Three screws hold the cover on a robot joint. Hide them under one ring that a fitter can pry out with a fingernail and push back in, without tools or loose fasteners. 1,800 a year; expect wiping and knocks.

Datum: the point where the joint's axis meets the cover's crown plane. This plane rises 6° toward 0°.

- The cover has a groove for the ring, centred on the datum in that plane: 96 to 114 mm across at the top, 1 mm deep. Its floor falls outward at 15°, and its flanks lean 10°, narrowing downward.
- The screws lie in three round wells, parallel to the joint's axis, on a 105 mm circle at 60°, 180° and 300°. Each is 6.2 mm across at its floor, 15.2 mm below the datum, and widens by 0.67° a side.
- The screw heads stand 3 mm high in the wells.
- A round dimple in the cover, 8.4 mm across and 1.7 mm deep, is centred on the groove's outer edge at 168°.

The ring must lie flush with the cover.

The wells are already there, so the ring can hold itself in them. Three pegs are moulded on, and TPU is soft enough for their beads to squeeze in and pull out again and again.

The ring fills the groove with 0.05 mm of play at each flank. It is 1 mm thick and follows the 15° slope, so its top lies flush. Its flanks lean with the groove's, which guides it in. The cover's dimple is 0.7 mm deeper than the groove, so a nail gets under the ring's edge there.

The pegs run parallel to the joint's axis, so they lean 6° to the ring and all enter together. They are 3.5 mm long. The well at 180° is the shallowest, with about 4.5 mm between ring and screw head, so the peg's tip stays 1 mm clear.

Each peg is 6.2 mm across with a bead of 6.8 mm near its tip. In the widening wells that is 0.15 to 0.25 mm of squeeze on the radius. A 4 mm bore lets the bead give way.

The part in CadQuery (millimetres):

```python
"""Large cap ring."""

import math
import cadquery as cq

CAP_TILT = 6  # the crown rises toward the port
CAP_SLOPE = 15  # of the crown, from the ring outward
RING_T = 1  # the ring covers the cap's screws
RING_FLARE = 10  # of the ring's flanks
BOSS_WELL_R = 3.1
PEG_L, PEG_BEAD_R, PEG_BORE_R = 3.5, 3.4, 2  # the ring's three hollow pegs, whose beads grip in the screws' wells
POST_ANGLES = (60, 180, 300)


class Joint:
    """Each pair gives the large joint's size, then the small one's. z runs from the housing's mouth to the cap, x through the port."""

    def __init__(s, k):
        # Housing and cap
        s.barrel_r = (63, 47)[k]
        s.ring_in, s.ring_out = ((48, 57), (32.5, 41))[k]
        s.post_r = (52.5, 37)[k]  # the cap's posts


LARGE = Joint(0)


def turned(corners):
    """The corners (r, z) of a half section, revolved about z."""
    return cq.Workplane("XZ").polyline(corners).close().revolve(360, (0, 0, 0), (0, 1, 0))


def crown_z(s, r):
    return -(r - s.ring_in) * math.tan(math.radians(CAP_SLOPE))


def ring_section(s, play=0):
    flare = RING_T * math.tan(math.radians(RING_FLARE))
    inner, outer = s.ring_in + play, s.ring_out - play
    return [(inner, 0), (outer, crown_z(s, outer)),
            (outer - flare, crown_z(s, outer - flare) - RING_T), (inner + flare, crown_z(s, inner + flare) - RING_T)]


def peg_places(s):
    """Where the screws' wells meet the ring's underside, before the tilt into the crown's frame."""
    places = []
    for angle in POST_ANGLES:
        x, y = s.post_r * math.cos(math.radians(angle)), s.post_r * math.sin(math.radians(angle))
        places.append((x, y, crown_z(s, s.post_r) - RING_T + x * math.tan(math.radians(CAP_TILT))))
    return places


s = LARGE

far, tip = s.barrel_r + 15, -PEG_L
peg = turned([(PEG_BORE_R - 0.1, 3), (PEG_BORE_R, tip), (BOSS_WELL_R - 0.2, tip), (PEG_BEAD_R, tip + 0.8), (BOSS_WELL_R, tip + 1.8), (BOSS_WELL_R, 3)])
above = turned([(0, crown_z(s, 0) - RING_T / 2), (far, crown_z(s, far) - RING_T / 2), (far, 20), (0, 20)])

result = turned(ring_section(s, play=0.05))
for place in peg_places(s):
    result = result.union(peg.translate(place).rotate((0, 0, 0), (0, 1, 0), CAP_TILT).cut(above))
```
